This part ties two frame tubes to an arm coupling at each corner of a drone, above and below. Datum: the aircraft's centre, x outward along the corner's centre line, y across.

- Tube clamps, M3 bolts: (262.4, ±46.5), (278.9, ±75.1), (319.6, ±13.5), (336.1, ±42.1).
- Coupling block, 42 mm wide, outer face at x 393, M3 bolts: (364, ±16.5), (386, ±16.5).
- At some corners an aerial stands on M3 screws at (313, 0) and (339, 0), its cable passing a grommet for an 8 mm hole at (294, 0). A post for a hose takes an M3 screw at (320.9, 51.8).

The coupling's bending reaches the part as 1.2 kN, pull or push, in its own plane. The central decks end at x 185. Cables need tying down near the inboard edge. Outdoor use; 150 a year, and one pattern for every position would please the stores.

The main load lies in the plane, so a flat sheet does the work: 7075-T6, 1.5 mm thick, laser-cut, tumbled and anodised black.

The outline follows the bolts. It is about 165 mm wide at the tube clamps and narrows to the block's 42 mm, ending flush with its face at x 393. The inboard edge lies at x 250.5, well clear of the decks. The tightest section crosses the two bolts at x 386: (42 − 2 × 3.4) × 1.5 = 53 mm², so even the full 1.2 kN would give only 23 MPa.

Every plate has all the holes, including those for aerial, grommet and hose post, so any plate fits any corner, top or bottom. Two small slots, 7 mm apart at x 255, take a cable tie. A 60 x 22 mm slot crosses the centre line behind the grommet.

CAD program (FreeCAD, mm):

```python
"""Corner plate."""

import math
import FreeCAD as App
import Part
from FreeCAD import Vector

BOOM_R = 188
CLEAR = {2: 2.4, 2.5: 2.9, 3: 3.4, 4: 4.5}  # ISO 273 medium
PLATE_T = 1.5
CLAMP_W = 41
CLAMP_PITCH = 33
CORNER_CLAMPS = (204, 270)
FRAME_R = BOOM_R + CLAMP_W / 2
CORNER_FROM = 250
GROMMET_R, GROMMET = 294, (8, 5)  # place on the corner plate; hole, bore
TIE_SLOT = (4, 2)
TIE_PITCH = 7
CORNER_TIE_R = CORNER_FROM + 5
HOSE_TIE = (-252, 17.3)
JOINT_R = 393  # the face at which a Y arm parts from the frame
BLOCK_W = 42
BLOCK_BOLTS = [(x, y) for x in (-29, -7) for y in (-16.5, 16.5)]
MAST_R = 326
MAST_PITCH = 26
UP = Vector(0, 0, 1)


def sin(angle):
    return math.sin(math.radians(angle))


def cos(angle):
    return math.cos(math.radians(angle))


def on_boom(bearing, along, out=0):
    """A place in plan, given along a boom and outward of its axis."""
    return (BOOM_R + out) * cos(bearing) - along * sin(bearing), (BOOM_R + out) * sin(bearing) + along * cos(bearing)


CORNER_BOLTS = [on_boom(-60 * k, k * s, o * CLAMP_PITCH / 2) for k in (-1, 1) for s in CORNER_CLAMPS for o in (-1, 1)]
HOSE_POST = [on_boom(60, *HOSE_TIE)]  # a spacer in the rear corner, to which the gas hose is tied


def pierce(d, places):
    """Cutters for round holes through the plate."""
    return [Part.makeCylinder(d / 2, PLATE_T + 2, Vector(x, y, -1)) for x, y in places]


def slot(length, width, place, rotation=0):
    """Cutter for a round-ended slot, given by its overall length."""
    r = width / 2
    c = length / 2 - r
    a, b = Vector(-c, -r, 0), Vector(c, -r, 0)
    d, e = Vector(c, r, 0), Vector(-c, r, 0)
    outline = Part.Wire([
        Part.LineSegment(a, b).toShape(),
        Part.Arc(b, Vector(c + r, 0, 0), d).toShape(),
        Part.LineSegment(d, e).toShape(),
        Part.Arc(e, Vector(-c - r, 0, 0), a).toShape(),
    ])
    cutter = Part.Face(outline).extrude(UP * (PLATE_T + 2))
    cutter.Placement = App.Placement(Vector(place[0], place[1], -1), App.Rotation(UP, rotation))
    return cutter


def tie_slots(*places):
    return [slot(*TIE_SLOT, place) for place in places]


shoulder, heel = on_boom(60, 8 - CORNER_CLAMPS[0], CLAMP_W / 2), on_boom(60, 8 - CORNER_CLAMPS[0], -CLAMP_W / 2 - 6)
waist = (2 * FRAME_R - BLOCK_W * cos(30), BLOCK_W / 2)
half = [(JOINT_R, BLOCK_W / 2), waist, shoulder, heel]
outline = [Vector(x, y, 0) for x, y in half + [(x, -y) for x, y in reversed(half)]]
plate = Part.Face(Part.makePolygon(outline + outline[:1])).extrude(UP * PLATE_T)
plate = plate.makeFillet(3, [e for e in plate.Edges if e.BoundBox.ZLength > PLATE_T / 2])

cutters = pierce(CLEAR[3], CORNER_BOLTS + [(JOINT_R + x, y) for x, y in BLOCK_BOLTS] + [(MAST_R + s * MAST_PITCH / 2, 0) for s in (-1, 1)])
cutters += pierce(GROMMET[0], [(GROMMET_R, 0)])
cutters += tie_slots(*[(CORNER_TIE_R, s * TIE_PITCH / 2) for s in (-1, 1)])
cutters += pierce(CLEAR[3], HOSE_POST)
cutters.append(slot(60, 22, (CORNER_FROM + 21, 0), rotation=90))

result = plate.cut(cutters)
Part.show(result)
```
